This part carries everything in a panel-test cell and bolts to a stand with six M10 screws at (±620, 570), (217, 570), (620, −90) and (±620, −588), in mm from its centre with y to the rear; 40 a year are needed, at 95 kg each at most. On it stand an arm at (0, 165), with four M8 on a 160 square and 6 mm dowels at (±58, 85), that tips its foot with up to 600 N m, and six stations at (±449, −190), (±487, 46) and (±449, 282), each with M5 screws at (−57, ±97), (−14, ±97) and (48, ±53), x towards the arm. Three slides run along y at x = −187 (M5 at ±12; y −592, −150), 30 and 231 (M5 at ±36; y −547, −356, −165), hoses and leads go down through the part, and 22 mm buttons at (−435, −530), (−349, −530) and (435, −530) clamp a wall of 6 mm at most. M4 screws hold two cable chains at (−314, −328) and (−106, −460), a hose clip at (−315, −374) and three slot sensors at x = −136.5 (y −525, −472, −308).

One flat piece has to hold the arm and the stations in register, so I use a single plate, 1300 × 1200 × 20 mm. In 6061 that is 84 kg; steel would be 245 kg against the 95 allowed.

The outline and the large openings are laser cut, then the holes are drilled, tapped and counterbored, and the 5.98 mm dowel holes and 5.02 mm pin holes are reamed. This needs no tooling at 40 a year. The plate is painted.

The M8 threads run through the full 20 mm. At 600 N m, two bolts pull over about 176 mm from the foot's far edge, so each takes 1.7 kN. The dowel holes are 5.98 mm, for a press fit.

The M10 heads sit in counterbores 11 mm deep, below the surface. Under each button a 36 mm pocket from below leaves a 5 mm wall and room for the nut. Openings of 40 mm, and a window under each station, take the hoses and leads down.

The model, in FreeCAD:

```python
"""Cell plate."""

import math
import FreeCAD as App
import Part
from FreeCAD import Vector


def polar(radius, angle, centre=(0, 0)):
    return centre[0] + radius * math.cos(math.radians(angle)), centre[1] + radius * math.sin(math.radians(angle))


def grid(xs, ys):
    return [(x, y) for x in xs for y in ys]


def pair(half, middle=0):
    return middle - half, middle + half


def moved(points, to=(0, 0), turn=0):
    return [polar(y, turn + 90, polar(x, turn, to)) for x, y in points]


SLIDING = 0.02
FOOT_BOLTS, FOOT_DOWELS = grid(pair(80), pair(80)), grid([80], pair(58))
PLATE_X, PLATE_Y, PLATE_THICK, ROBOT_AT = 1300, 1200, 20, (0, 165)
WIDE_OPENINGS = grid(pair(564), [-538]) + grid(pair(516), [-330])
OPENINGS = grid((-109, 49, 216), [-21]) + grid((-315, 136), [-410]) + grid(pair(554), [176])
STAND_HOLES = [(-620, 570), (217, 570), (-620, -588), (620, -90), (620, 570), (620, -588)]
SPARE_HOLES = (grid(pair(635), (-410, -197, 18, 231)) + grid((192, 408), [586]) + grid([298], (-217, -323, -430, -537)) + grid([316], (-388, -580))
               + grid([-264], (-357, -549)) + [(-413, -404), (413, -404), (436, -465)])
CLIP_HOLES = grid((-315, 136), (-374, -383))
DATUM_HOLES, FIXTURE_DATUM = grid([-149], (-578, -389)) + grid((76, 277), [-565]), (84, -77)  # for the pins against which the stations are set
RETURN_HOSE_HOLE = (-102, -512)
BUTTONS = grid((-435, -349, 435), [-530])
BUTTON_THREAD = 22
BUTTON_WALL = 5
FIXTURES = [(449, -190), (487, 46), (449, 282)]
FIXTURE_BOLTS = grid((-57, -14), pair(97)) + grid([48], pair(53))
FIXTURE_WINDOW = (36, 70, -22, 0)
FEED_X = -187
FEED_BOLTS, FEED_SENSORS = grid(pair(12), (-592, -150)), grid([FEED_X + 50.5], (-525, -472, -308))
SENSOR_LEADS = moved(FEED_SENSORS, (-11, 0))
RETURN_X = 30
RACK_X = 231
AIR_RUN = (-566, -127)
AIR_CARRIAGE = 96
SHUTTLE_SWITCHES = grid((AIR_RUN[0] + AIR_CARRIAGE / 2, AIR_RUN[1] - AIR_CARRIAGE / 2), [14])  # in a slot of the cylinder's far side
SWITCH_LEADS = [(-47, y) for y, _ in SHUTTLE_SWITCHES]
SUB_BOLTS = grid(pair(36), (-547, -356, -165))
# A chain's x; its lower end, bend and upper end along the slide; the level that it lies on
CHAIN_TRAY_GAP, CHAIN_TRAY_THICK = 2, 3
FEED_CHAIN = (-314, -340, -126, -160, 0)
RETURN_CHAIN = (-73, -625, -425, -452, CHAIN_TRAY_GAP + CHAIN_TRAY_THICK)  # its lower run rests on a tray that travels with the shuttle, clear of the plate
CHAIN_POST_X = -19


def block(x0, x1, y0, y1, radius):
    """A block as thick as the plate, with rounded upright edges."""
    box = Part.makeBox(x1 - x0, y1 - y0, PLATE_THICK, Vector(x0, y0, 0))
    return box.makeFillet(radius, [e for e in box.Edges if e.BoundBox.ZLength > PLATE_THICK / 2])


def holes(diameter, points, start=0, end=PLATE_THICK):
    return [Part.makeCylinder(diameter / 2, end - start, Vector(x, y, start)) for x, y in points]


def fixture_places():
    return [((-x, y), 0) for x, y in FIXTURES] + [((x, y), 180) for x, y in FIXTURES]


def chain_anchor(chain):
    """The screw in the cell plate that holds a chain's fixed end, or the post under it."""
    x, lower, bend, upper, floor = chain
    return (x, lower + 12) if chain is FEED_CHAIN else (x + CHAIN_POST_X - 14, upper - 8)


top = PLATE_THICK
plate = block(*pair(PLATE_X / 2), *pair(PLATE_Y / 2), 8)
plate = plate.cut(holes(50, WIDE_OPENINGS))
plate = plate.cut(holes(40, OPENINGS))
plate = plate.cut(holes(22, [RETURN_HOSE_HOLE]))
plate = plate.cut(holes(BUTTON_THREAD + 0.2, BUTTONS))
plate = plate.cut(holes(36, BUTTONS, 0, top - BUTTON_WALL))  # room for the nut and its box spanner
window = block(*FIXTURE_WINDOW, 5.5)
for (x, y), turn in fixture_places():
    plate = plate.cut(window.rotated(Vector(0, 0, 0), Vector(0, 0, 1), turn).translated(Vector(x, y, 0)))
plate = plate.cut(holes(19, STAND_HOLES, top - 11, top))
plate = plate.cut(holes(11, STAND_HOLES))
plate = plate.cut(holes(8, moved(FOOT_BOLTS, ROBOT_AT)))
plate = plate.cut(holes(5.98, moved(FOOT_DOWELS, ROBOT_AT, -90)))
plate = plate.cut(holes(6, SPARE_HOLES))
plate = plate.cut(holes(5 + SLIDING, DATUM_HOLES + [p for at, turn in fixture_places() for p in moved([FIXTURE_DATUM], at, turn)]))
stations = [p for at, turn in fixture_places() for p in moved(FIXTURE_BOLTS, at, turn)]
plate = plate.cut(holes(5, stations + moved(FEED_BOLTS, (FEED_X, 0)) + moved(SUB_BOLTS, (RETURN_X, 0)) + moved(SUB_BOLTS, (RACK_X, 0))))
plate = plate.cut(holes(4, CLIP_HOLES + [chain_anchor(FEED_CHAIN), chain_anchor(RETURN_CHAIN)] + FEED_SENSORS))
plate = plate.cut(holes(7, SENSOR_LEADS + [lead for x in (RETURN_X, RACK_X) for lead in moved(SWITCH_LEADS, (x, 0))]))

result = plate
Part.show(result)
```
